We need the floor of a 4.9 kg benchtop centrifuge, 1,500 a year. Datum: centre of its underside, x right, y rear, in mm.

M4 fixings:
- feet at (±70, ±70)
- motor mounts at (±40, ±40)
- case, screwed from below, at (±73, ±48)
- mains filter, two at 44 pitch, and two earth points, all near the rear

Openings:
- cord bush: 15.9 hole with flats 14 apart, upright, mid-rear, 21 up
- fuse holder: 12.5, near the rear
- drain hose, 8 outside: (55.3, -70.7)
- release plug: 6.4 at (33.8, -75.3)
- motor exhaust: at least 1,000 mm² inside a central 70 circle, in gaps too narrow for a finger

The case comes down round it, 169.6 square inside, with its lower edge 14 up. Spilt water may run past. Earth points need bare metal.

Feet, motor, filter and case are all fixed to this piece, so I want one stiff tray with accurate holes. At 1,500 a year, 1.5 mm DC01, laser-cut, bent and powder-coated, needs no press tool. The earth points are masked.

The tray is 168 mm square, 0.8 mm clear of the case on each side. Walls 19 mm high stiffen the floor and reach 5 mm up inside the case. The rear wall rises to 38 mm, because the cord hole's top is 29 mm up. Bends have a 1.5 mm inside radius, and the corners are relieved so that the four walls fold separately.

Thirteen slots of 44 × 2 mm give 1,130 mm² and stay inside the 70 mm circle. Foot holes are 5.4 mm for clinch nuts; earth and filter holes are 4 mm for pressed studs. The case's screw holes are 5 mm, loose enough for the tolerances of two bent parts. The hose gets 8.5 mm.

The part in FreeCAD (millimetres):

```python
"""Base."""

import math

import FreeCAD as App
import Part
from FreeCAD import Vector

M4_CLEAR = 4.5
M4_LOOSE = 5
M4_CLINCH = 5.4
STUD_D = 4
FOOT_H = 6
FOOT_PITCH = 140
BASE_W, BASE_T, BASE_H, BASE_REAR_H, BASE_CORNER_GAP = 168, 1.5, 19, 38, 0.2
CORD_Z = 27
BUSH_D, BUSH_FLATS = 15.9, 14  # standard 5/8 inch hole for a strain-relief bush
OUTLET_L, OUTLET_W, OUTLET_COUNT = 44, 2, 13  # grille under the motor's fan
DRAIN_HOLE, RELEASE_HOLE = 8.5, 6.4
FUSE_AT, FUSE_D = (30, 70), 12.5
FILTER_AT = (-38, 68)
FILTER_PITCH = 44
EARTH_AT = [(12, 62), (52, 62)]  # one stud for the cord, one for the bonding wires
CASE_Z = 20
CASE_H = 191
STANDOFF_X, STANDOFF_PITCH = 73, 96
DECK_T = 2.5
DECK_Z = CASE_Z + CASE_H + DECK_T
MOUNT_PITCH = 80
LATCH_AT = (68, -68)
LATCH_H = 6
LATCH_Z = DECK_Z - DECK_T - LATCH_H
LATCH = App.Placement(Vector(*LATCH_AT, LATCH_Z), App.Rotation(Vector(0, 0, 1), 192))
SUMP_X = 13
BOLT_X = 35
DRAIN_AT, RELEASE_AT = [tuple(LATCH.multVec(Vector(x, 0, 0)))[:2] for x in (SUMP_X, BOLT_X)]


def grid(x, y):
    """Four places at the corners of a rectangle."""
    return [(i * x / 2, j * y / 2) for i in (1, -1) for j in (1, -1)]


def bush_hole():
    y, z = BASE_W / 2 - BASE_T, CORD_Z - FOOT_H
    hole = Part.makeCylinder(BUSH_D / 2, BASE_T, Vector(0, y, z), Vector(0, 1, 0))
    height = BUSH_D + 1
    flats = Part.makeBox(BUSH_FLATS, BASE_T, height, Vector(-BUSH_FLATS / 2, y, z - height / 2))
    return hole.common(flats)


def outlet(x):
    r = OUTLET_W / 2
    end = OUTLET_L / 2 - r
    a, b = Vector(x + r, -end, 0), Vector(x + r, end, 0)
    c, d = Vector(x - r, end, 0), Vector(x - r, -end, 0)
    wire = Part.Wire([
        Part.LineSegment(a, b).toShape(),
        Part.Arc(b, Vector(x, end + r, 0), c).toShape(),
        Part.LineSegment(c, d).toShape(),
        Part.Arc(d, Vector(x, -end - r, 0), a).toShape(),
    ])
    return Part.Face(wire).extrude(Vector(0, 0, BASE_T))


FILTER_STUDS = [(FILTER_AT[0] + side * FILTER_PITCH / 2, FILTER_AT[1]) for side in (1, -1)]


def base_holes():
    holes = []
    for diameter, places in (
        (M4_CLINCH, grid(FOOT_PITCH, FOOT_PITCH)),
        (M4_CLEAR, grid(MOUNT_PITCH, MOUNT_PITCH)),
        (M4_LOOSE, grid(2 * STANDOFF_X, STANDOFF_PITCH)),
        (STUD_D, EARTH_AT + FILTER_STUDS),
        (FUSE_D, [FUSE_AT]),
        (DRAIN_HOLE, [DRAIN_AT]),
        (RELEASE_HOLE, [RELEASE_AT]),
    ):
        holes += [Part.makeCylinder(diameter / 2, BASE_T, Vector(x, y, 0)) for x, y in places]
    holes += [outlet(2 * OUTLET_W * (i - (OUTLET_COUNT - 1) / 2)) for i in range(OUTLET_COUNT)]
    return holes


flat = BASE_W - 4 * BASE_T


def bend():
    """Quarter-round bend along the +x edge of the floor."""
    x, y, z = flat / 2, -flat / 2, 2 * BASE_T
    inner, outer = BASE_T, 2 * BASE_T
    k = math.sqrt(0.5)
    a, b = Vector(x, y, z - outer), Vector(x + outer, y, z)
    c, d = Vector(x + inner, y, z), Vector(x, y, z - inner)
    section = Part.Wire([
        Part.Arc(a, Vector(x + outer * k, y, z - outer * k), b).toShape(),
        Part.LineSegment(b, c).toShape(),
        Part.Arc(c, Vector(x + inner * k, y, z - inner * k), d).toShape(),
        Part.LineSegment(d, a).toShape(),
    ])
    return Part.Face(section).extrude(Vector(0, flat, 0))


floor = Part.makeBox(flat, flat, BASE_T, Vector(-flat / 2, -flat / 2, 0))
walls = []
for side, height in enumerate((BASE_H, BASE_REAR_H, BASE_H, BASE_H)):
    half = BASE_W / 2 - BASE_T - BASE_CORNER_GAP
    flange = Part.makeBox(
        BASE_T, 2 * half, height - 2 * BASE_T, Vector(BASE_W / 2 - BASE_T, -half, 2 * BASE_T)
    )
    for shape in (bend(), flange):
        walls.append(shape.rotated(Vector(0, 0, 0), Vector(0, 0, 1), 90 * side))

base = floor.multiFuse(walls).removeSplitter()
base = base.cut(base_holes() + [bush_hole()])

result = base
Part.show(result)
```
